This housing joins a robot's forearm to its wrist reducer and encloses two gear stages in oil.

Datum: the forearm's land, x forward. The forearm has a 236 mm bore, 7.7 mm deep, two 8 mm dowels 200 mm apart, and twelve M8 threads on a 217 mm circle. Seen from the front and counted anticlockwise from the right, the dowels stand at 40 and 220 degrees; the threads lie 30, 50 and 70 degrees above and below the level on either side. The reducer bolts on at x = 88, with a 170 mm pilot 5 mm long and an O-ring of 180 mm bore on its face. On the same 217 mm circle it has a 6 mm dowel, level with the axis on the right, and four short M8 screws, 10 degrees above and below the level on either side.

On the axis turn two wheels, 128 mm across, at x = 35-53 and 61-79. Their pinions, 48 mm across, lie 84 mm above and below. They come in from behind in 54 mm sleeves reaching to x = 28, which four M6 screws with washers clamp, 30 mm to either side of the axis and 69 mm above and below it. A 40 x 62 x 12 bearing carries the central shaft. A motor (pilot 95 mm, four M8 on 130 mm) sits behind.

Loads: 3600 N m twist, 3400 N m bending. 300 a year.

Sand-cast A356 suits a thick, open cup at 300 a year, and keeps weight off the forearm. The gear room is open to the front and drafted, so it leaves the mould easily.

The floor is 30 mm thick. That depth holds the sleeves' bores, the bearing's press seat and the threads for the rear motor. The gear room is 138 mm across at its floor, 5 mm clear of the wheels all round.

The pinions' rooms are milled from behind and stop 5 mm short of the front. That skin keeps the face whole where the reducer's O-ring lies.

Twelve plain holes let long M8 screws clamp reducer and housing to the forearm together. At 31 kN each they hold 12 x 31,000 x 0.15 x 0.1085 = 6050 N m by friction, above the 3600. Four short screws keep the gearbox shut when it is taken off. A dowel hole and a slot locate it, and two plugs fill and drain the oil. A drain as far to the side as the filler would open 62 mm below the axis, but the lower pinion's room reaches down to 109.5 mm, so the lowest 47 mm of old oil would stay in. The drain therefore lies straight below that pinion, at x = 53, where the wall is 12.5 mm thick. Its M10 x 1 thread is 10 mm deep and only the 9 mm tap drill opens the last 2.5 mm, so that no plug can be screwed into the teeth, which run 1.5 mm from the wall.

The part in FreeCAD (millimetres):

```python
"""Gear housing. x runs forward from the wrist's centre, so that the forearm's land lies at x = -448; z is up."""

import math
import FreeCAD as App
import Part
from FreeCAD import Vector

FOREARM_LENGTH = 1200
STOCK, DRAFT = 3, 2  # machining stock and draft of the castings
BEARING_GRIP = 0.02
LEAD = 0.5  # lead-in chamfer
PITCH = {3: 0.5, 4: 0.7, 5: 0.8, 6: 1, 8: 1.25, 10: 1.5, 12: 1.75, 16: 2, 20: 2.5}
TAP_DRILL = {3: 2.5, 4: 3.3, 5: 4.2, 6: 5, 8: 6.8, 10: 8.5, 12: 10.2, 16: 14, 20: 17.5}
CLEARANCE = {3: 3.4, 4: 4.5, 5: 5.5, 6: 6.6, 8: 9, 10: 11, 12: 13.5, 16: 17.5}
POINT = 0.36
BIG_POINT = 0.6
WRIST_DOWEL = 6
MOTOR_PILOT, MOTOR_CIRCLE, MOTOR_SCREW = 95, 130, 8  # 10 N m, 26 N m peak, 4500 rpm
PILOT_HEIGHT = 3
FOREARM_FRONT = 760
SHAFT_OFFSET = 84  # of both pinions from the wheels' axis
HOUSING_REAR, HOUSING_FRONT, HOUSING_D, HOUSING_SPIGOT, HOUSING_WALL = FOREARM_FRONT - FOREARM_LENGTH, -360, (253, 237), (236, 8), 30
DOWEL_D = 8
DOWEL_R = 100
DOWEL_ANGLES = (40, 220)
DOWEL_FLOAT = 1
DOWEL_DEPTH = 14
J4_PILOT_D = 170
J4_CASE_CIRCLE = 217
WRIST_MODULE = 2
WRIST_TEETH = (22, 62)
BEARINGS = {"6908": (40, 62, 12)}
CARTRIDGE_D = 54
CARTRIDGE_FRONT = -420


def fore(x=0, y=0, z=0):
    return App.Placement(Vector(x, y, z), App.Rotation(Vector(0, 1, 0), Vector(0, 0, 1), Vector(1, 0, 0)))


def aft(x=0, y=0, z=0):
    return App.Placement(Vector(x, y, z), App.Rotation(Vector(0, -1, 0), Vector(0, 0, 1), Vector(-1, 0, 0)))


def polar(r, angle):
    return r * math.cos(math.radians(angle)), r * math.sin(math.radians(angle))


def circle_of(d, count):
    """Evenly spaced spots, half a pitch off the x axis."""
    return [polar(d / 2, (k + 0.5) * 360 / count) for k in range(count)]


def corners(width, height):
    return [(i * width / 2, j * height / 2) for i, j in ((1, 1), (-1, 1), (-1, -1), (1, -1))]


def lean(height):
    """How far a drafted wall draws in."""
    return abs(height) * math.tan(math.radians(DRAFT))


def turned(profile, at):
    """Revolves (radius, height) points about the z axis of a placement."""
    points = [Vector(r, 0, h) for r, h in profile]
    face = Part.Face(Part.makePolygon(points + points[:1]))
    return face.revolve(Vector(0, 0, 0), Vector(0, 0, 1), 360).transformed(at.toMatrix())


def slot(a, b, r, at, amount):
    a, b = Vector(*a, 0), Vector(*b, 0)
    along = (b - a).normalize() * r
    side = Vector(-along.y, along.x, 0)
    wire = Part.Wire([
        Part.Arc(a + side, a - along, a - side).toShape(),
        Part.LineSegment(a - side, b - side).toShape(),
        Part.Arc(b - side, b + along, b + side).toShape(),
        Part.LineSegment(b + side, a + side).toShape(),
    ])
    return Part.Face(wire).extrude(Vector(0, 0, amount)).transformed(at.toMatrix())


def seat(at, d, height):
    """A milled round face with the wall round it. at: its floor."""
    return Part.makeCylinder(d / 2, height).transformed(at.toMatrix())


def bore(at, d, depth):
    """A finished bore with a lead-in. at: its mouth."""
    r = d / 2
    return turned([(0, 1), (r + LEAD, 1), (r + LEAD, 0), (r, -LEAD), (r, -depth), (0, -depth)], at)


def holes(at, spots, d, depth, kind="drill", through=False, fine=0):
    """Drilled holes. at: their mouths. kind: drill, ream or tap (d is the thread)."""
    r = core = d / 2
    if through:
        foot = [(r, -depth - 1), (0, -depth - 1)]
    else:
        foot = [(r, -depth)]
        drilled = depth
        if kind == "tap":
            core = (d - fine if fine else TAP_DRILL[d]) / 2
            drilled = depth + 3 * (fine or PITCH[d])
            foot += [(core, -depth), (core, -drilled)]
        foot.append((0, -drilled - (BIG_POINT if kind == "ream" else POINT) * core))
    profile = [(0, 0.5), (r, 0.5), *foot]
    return [turned(profile, at * App.Placement(Vector(x, y, 0), App.Rotation())) for x, y in spots]


def tapped(at, spots, size, depth, fine=0):
    return holes(at, spots, size, depth, "tap", fine=fine)


def dowel_hole(at, spot, d):
    return holes(at, [spot], d, d + 1, "ream")


def radial(r, angle, x):
    """A place on a round about the x axis, looking outward."""
    return App.Placement(Vector(x, *polar(r, angle)), App.Rotation(Vector(0, 0, 1), Vector(0, *polar(1, angle))))


def case_spots(*angles):
    return [polar(J4_CASE_CIRCLE / 2, turn + way * a) for turn in (0, 180) for way in (1, -1) for a in angles]


HOUSING_SPOTS, J4_CASE_SPOTS = case_spots(30, 50, 70), case_spots(10)
DOWEL_SPOTS = [polar(DOWEL_R, a) for a in DOWEL_ANGLES]
HOUSING_BACK = HOUSING_REAR - HOUSING_SPIGOT[1]
HOUSING_FLOOR = HOUSING_BACK + HOUSING_WALL
PINION_SPOTS = [(0, SHAFT_OFFSET), (0, -SHAFT_OFFSET)]
GEAR_ROOM = (WRIST_MODULE * (WRIST_TEETH[1] + 2) + 10, WRIST_MODULE * (WRIST_TEETH[0] + 2) + 3)
FRONT_FACE, BACK_FACE = fore(HOUSING_FRONT), aft(HOUSING_BACK)

# Outside
spigot = (HOUSING_SPIGOT[0] - 0.25) / 2  # it leads in; two dowels locate it
housing = turned([(0, HOUSING_BACK), (spigot - LEAD, HOUSING_BACK), (spigot, HOUSING_BACK + LEAD), (spigot, HOUSING_REAR),
                  (HOUSING_D[0] / 2, HOUSING_REAR), (HOUSING_D[1] / 2, HOUSING_FRONT), (0, HOUSING_FRONT)], fore())

# Cast gear room
depth = HOUSING_FRONT - HOUSING_FLOOR
room = Part.makeCone(GEAR_ROOM[0] / 2, GEAR_ROOM[0] / 2 + lean(depth), depth)
room = room.makeFillet(2, [e for e in room.Edges if e.CenterOfMass.z < 0.01])
housing = housing.cut(room.transformed(fore(HOUSING_FLOOR + STOCK).toMatrix()))

# Seats and bores
HOUSING_PILOT = bore(FRONT_FACE, J4_PILOT_D, 6)
HOUSING_FLOOR_FACE = seat(fore(HOUSING_FLOOR), GEAR_ROOM[0] - 6, STOCK + 1)
PINION_ROOMS = [seat(aft(HOUSING_FRONT - 5, y, z), GEAR_ROOM[1], HOUSING_FRONT - 5 - CARTRIDGE_FRONT + 1) for y, z in PINION_SPOTS]
CARTRIDGE_SEATS = [bore(aft(HOUSING_BACK, y, z), CARTRIDGE_D, CARTRIDGE_FRONT - HOUSING_BACK) for y, z in PINION_SPOTS]
HOLLOW_BEARING_X = HOUSING_FLOOR - BEARINGS["6908"][2]
HOLLOW_SEAT = bore(aft(HOLLOW_BEARING_X), BEARINGS["6908"][1] - BEARING_GRIP, BEARINGS["6908"][2] + 1)
J6_MOTOR_PILOT = bore(BACK_FACE, MOTOR_PILOT, PILOT_HEIGHT + 1)
HOLLOW_WAY_X = HOUSING_BACK + PILOT_HEIGHT + 1
HOLLOW_WAY = bore(aft(HOLLOW_WAY_X), BEARINGS["6908"][1] + 4, HOLLOW_BEARING_X - HOLLOW_WAY_X)

for tool in [HOUSING_PILOT, HOUSING_FLOOR_FACE, *PINION_ROOMS, *CARTRIDGE_SEATS, HOLLOW_SEAT, J6_MOTOR_PILOT, HOLLOW_WAY]:
    housing = housing.cut(tool)

# Holes
CARTRIDGE_HOLES = tapped(BACK_FACE, corners(60, 2 * SHAFT_OFFSET - 30), 6, 17)
HOUSING_CLEAR_HOLES = holes(FRONT_FACE, HOUSING_SPOTS, CLEARANCE[8], HOUSING_FRONT - HOUSING_BACK, through=True)
J4_CASE_HOLES = tapped(FRONT_FACE, J4_CASE_SPOTS, 8, 20)
J4_CASE_DOWEL = dowel_hole(FRONT_FACE, (J4_CASE_CIRCLE / 2, 0), WRIST_DOWEL)
HOUSING_FIXINGS = holes(FRONT_FACE, DOWEL_SPOTS, 6.6, HOUSING_FRONT - HOUSING_BACK, through=True)
HOUSING_DOWEL = holes(BACK_FACE, [polar(DOWEL_R, 180 - DOWEL_ANGLES[0])], DOWEL_D, DOWEL_DEPTH, "ream")
DOWEL_SLOT_ENDS, DOWEL_SLOT_ANGLE = (DOWEL_R - DOWEL_FLOAT, DOWEL_R + DOWEL_FLOAT), 180 - DOWEL_ANGLES[1]
DOWEL_SLOT = slot(*[polar(r, DOWEL_SLOT_ANGLE) for r in DOWEL_SLOT_ENDS], DOWEL_D / 2, BACK_FACE, -DOWEL_DEPTH)
PLUG_PLACES = [radial(123, angle, -395) for angle in (60, -90)]  # to fill, and to drain from straight below the lower pinion, whose teeth no plug can reach
HOUSING_PLUG_HOLES = [hole for place in PLUG_PLACES for hole in tapped(place, [(0, 0)], 10, 11, fine=1)]
HOUSING_OILWAYS = holes(PLUG_PLACES[0], [(0, 0)], 6.6, 55, through=True)  # the drain's tap drill opens into the pinion's room by itself
J6_MOTOR_HOLES = tapped(BACK_FACE, circle_of(MOTOR_CIRCLE, 4), MOTOR_SCREW, 19)

for tool in [*HOUSING_CLEAR_HOLES, *J4_CASE_HOLES, *J6_MOTOR_HOLES, *HOUSING_FIXINGS, *HOUSING_DOWEL, *CARTRIDGE_HOLES,
             *J4_CASE_DOWEL, *HOUSING_PLUG_HOLES, *HOUSING_OILWAYS, DOWEL_SLOT]:
    housing = housing.cut(tool)

result = housing
Part.show(result)
```
